A lidar stands on top of a tow tractor's mast and needs a level seat.

The mast is an 80 × 60 mm rectangular steel tube with 5 mm walls, open at the top. The lidar has a square base, 106 × 106 mm and 4 mm thick, with 5.5 mm holes 44 mm either side of the centre in both directions. Its screws are M5 × 10. A round cable socket, 19 mm in diameter, points down from the middle of the base into the mast.

- The lidar weighs 0.85 kg. In the hardest stop, 5.1 m/s², it pushes sideways with 4.3 N.
- Lidar and mast share one centre.
- Dry indoor air.
- Make 150 a year.

With only 4.3 N to hold, the screws decide the thickness. An M5 × 10 passes 4 mm of lidar base and leaves 6 mm, so a 6 mm plate uses its whole thread and nothing sticks out below.

The plate is 108 mm square with 10 mm corners, 1 mm larger all round than the lidar's base. Its four tapped holes lie outside the tube: their edges are 11.5 mm from its long faces, which leaves room for a weld. A 30 mm hole in the middle passes the 19 mm socket and its plug.

S235 welds readily to the steel mast. Laser cutting gives outline and holes in one go; only the threads are cut afterwards.

The model, in FreeCAD:

```python
"""Mast cap."""

import FreeCAD as App
import Part
from FreeCAD import Vector


def corners(dx, dy):
    return [(i * dx, j * dy) for j in SIDES for i in SIDES]


SIDES = (1, -1)
CAP_T = 6
LIDAR_SCREWS = corners(44, 44)


def oblong(w, h, t, radius):
    plate = Part.makeBox(w, h, t, Vector(-w / 2, -h / 2, 0))
    upright = [e for e in plate.Edges if abs(e.CenterOfMass.z - t / 2) < 0.01]
    return plate.makeFillet(radius, upright)


def drill(shape, spots, d, start, end):
    rods = [Part.makeCylinder(d / 2, end - start, Vector(x, y, start)) for x, y in spots]
    return shape.cut(rods)


part = oblong(108, 108, CAP_T, 10)
part = part.cut(Part.makeCylinder(15, CAP_T))
part = drill(part, LIDAR_SCREWS, 5, 0, CAP_T)

result = part
Part.show(result)
```
